Along the back of a robot's crosswise beam, a 10 mm cable and an 8 mm hose need a support up to the fixed end of a cable chain, 34 mm wide and 22 mm high. Measured from the beam's tip and from its mid-height, the chain's underside lies 9 mm below the middle, its end bracket takes two M4 screws 200 mm from the tip, 19.5 and 32.5 mm behind the beam's back face, and the beam's 5 mm wall can take M5 screws 29 mm below the middle. The lines arrive 1,060 mm from the tip, beyond a group of beam bolts that begins at 935 mm and must stay reachable from behind; the load is under 1 kg, but the beam is braked hard sideways, and our deburring drum takes nothing over 300 mm. Build 300 a year.

One strip of 2 mm DC01, laser-cut and bent twice, does the job. A 30 mm flange hangs down against the beam, a floor stands out from it, and a 16 mm lip at the outer edge keeps chain and lines in when the beam is braked. The beam's own back serves as the inner wall, so no third bend is needed. Between beam and lip there are 49 mm for the 34 mm chain.

The flange points down so that its four M5 screws, 270 mm apart, sit below the floor, where no head can rub on a hose.

The chain's end bracket screws into two clinch nuts pressed into 5.4 mm holes in the floor, since 2 mm of sheet is too thin for an M4 thread.

At 875 mm it is too long for the drum. Its open edges get a 0.3 mm chamfer instead, before powder coating.

CAD program (build123d, mm):

```python
"""Crosswise tray. The beam's tip is at x = -990, its back face at y = 0 and its mid-height at z = 9; the floor's top, under the chain, is at z = 0."""

import math
from functools import cache
from build123d import *

UP = (0, 0, 1)
FRONT = (0, -1, 0)
BACK = (0, 1, 0)
RIGHT = (1, 0, 0)
CUT = Mode.SUBTRACT


def grid(us, vs):
    return [(u, v) for u in us for v in vs]


def pair(apart, middle=0):
    return (middle - apart / 2, middle + apart / 2)


def row(count, pitch, middle=0):
    return [middle + (k - (count - 1) / 2) * pitch for k in range(count)]


CLEAR = {3: 3.4, 4: 4.5, 5: 5.5, 6: 6.6, 8: 9, 10: 11}
SHEET = 2
CLINCH_HOLE = 5.4
GUIDE = {
    20: dict(rail_h=17.5, waist=14.6, screw=5, hole=6, head=9.5, sink=8.5, high=30, gap=4.6, wide=44, long=77.5, steel=50.5, along=36, across=32, deep=6),
    15: dict(rail_h=15, waist=11, screw=4, hole=4.5, head=7.5, sink=5.3, high=28, gap=4.3, wide=34, long=61.4, steel=39.4, along=26, across=26, deep=5),
}
FOOT_T = 19.5
COLUMN_H = 261
FLANGE_AT = Vector(0, 0, FOOT_T + COLUMN_H)
FLANGE_T = 14.5
BEAM_AT = FLANGE_AT + (0, 0, FLANGE_T)
BEAM_H = 105
BEAM_TOP = BEAM_AT.Z + BEAM_H
RAIL_SEAT = 1
CARRIAGE_AT = Vector(35, 0, BEAM_TOP - RAIL_SEAT + GUIDE[20]["high"])
CARRIAGE_T = 16
DECK_Z = CARRIAGE_AT.Z + CARRIAGE_T
UPRIGHT_AT = Vector(CARRIAGE_AT.X, -15, DECK_Z)
CROSS_AT = Vector(0, UPRIGHT_AT.Y, 603)
CROSS_D = 60
BOX_AT = Vector(-620, -30, 694)
CHAIN = {"large": dict(pitch=46, high=32, wide=50, radius=75, screws=grid([32], pair(24))), "small": dict(pitch=36, high=22, wide=34, radius=50, screws=grid([28], pair(13)))}
KICK_CHAIN_AT = BOX_AT + (-8, 101, CHAIN["small"]["high"] / 2)
KICK_CHAIN_SPAN = 190
CROSS_TRAY_AT = Vector(0, CROSS_AT.Y + CROSS_D, KICK_CHAIN_AT.Z - 2 * CHAIN["small"]["radius"] - CHAIN["small"]["high"] / 2)
CROSS_TRAY_X, CROSS_TRAY_SCREWS = (-975, -100), grid(row(4, 270, -535), [-20])


def spots(way, at=(0, 0, 0), pattern=((0, 0),)):
    """Places on a face that looks along way. The pattern runs along the two other axes, in the order x, y, z."""
    across = [k for k in range(3) if k != max(range(3), key=lambda i: abs(tuple(way)[i]))]
    axes = [Vector(RIGHT), Vector(BACK), Vector(UP)]
    side = axes[across[0]] - Vector(way) * axes[across[0]].dot(Vector(way))
    return [Location(Plane(Vector(at) + axes[across[0]] * u + axes[across[1]] * v, side, way)) for u, v in pattern]


def moved(places, inner):
    return [place * one for place in places for one in inner]


def prism(axis, corners, span, mode=Mode.ADD):
    """A sketch of corners (u, v, radius), extruded along an axis."""
    plane, way = {"x": (Plane.YZ.offset(min(span)), RIGHT), "y": (Plane.XZ.offset(-min(span)), BACK), "z": (Plane.XY.offset(min(span)), UP)}[axis]
    with BuildSketch(plane) as sketch:
        Polygon(*[corner[:2] for corner in corners], align=None)
        for u, v, *radius in corners:
            if radius and radius[0]:
                fillet(sketch.vertices().sort_by_distance((u, v, 0))[0], radius[0])
    extrude(sketch.sketch, amount=max(span) - min(span), dir=way, mode=mode)


def beside(line, by):
    """The line of corners that runs parallel to another, on its left."""
    heads = [math.atan2(b[1] - a[1], b[0] - a[0]) for a, b in zip(line, line[1:])]
    corners = []
    for (u, v, *radius), before, after in zip(line, [heads[0], *heads], [*heads, heads[-1]]):
        turn = math.remainder(after - before, math.tau)
        reach, head = by / math.cos(turn / 2), before + turn / 2
        corners.append((u - reach * math.sin(head), v + reach * math.cos(head), *(r - math.copysign(1, turn) * by for r in radius)))
    return corners


def folded(middle, thick):
    """The section of a sheet that is bent along a middle line, with an inside radius of one thickness."""
    line = [middle[0], *((u, v, 1.5 * thick) for u, v in middle[1:-1]), middle[-1]]
    return beside(line, thick / 2) + beside(line, -thick / 2)[::-1]


def rod(d, span, places=None, mode=Mode.ADD):
    with Locations(*moved(places or [Location()], [Pos(0, 0, sum(span) / 2)])):
        Cylinder(d / 2, max(span) - min(span), mode=mode)


def drilled(d, depth, places):
    rod(d, (-depth, 0), places, CUT)


@cache
def make_crosswise_tray():
    half = SHEET / 2
    with BuildPart() as tray:
        prism("x", folded([(half, -30), (half, -half), (50, -half), (50, 16)], SHEET), CROSS_TRAY_X)
        drilled(CLEAR[5], SHEET, spots(FRONT, pattern=CROSS_TRAY_SCREWS))
        drilled(CLINCH_HOLE, SHEET, spots(UP, (KICK_CHAIN_AT.X - KICK_CHAIN_SPAN, KICK_CHAIN_AT.Y - CROSS_TRAY_AT.Y, 0), CHAIN["small"]["screws"]))
    return tray.part


result = make_crosswise_tray()
```
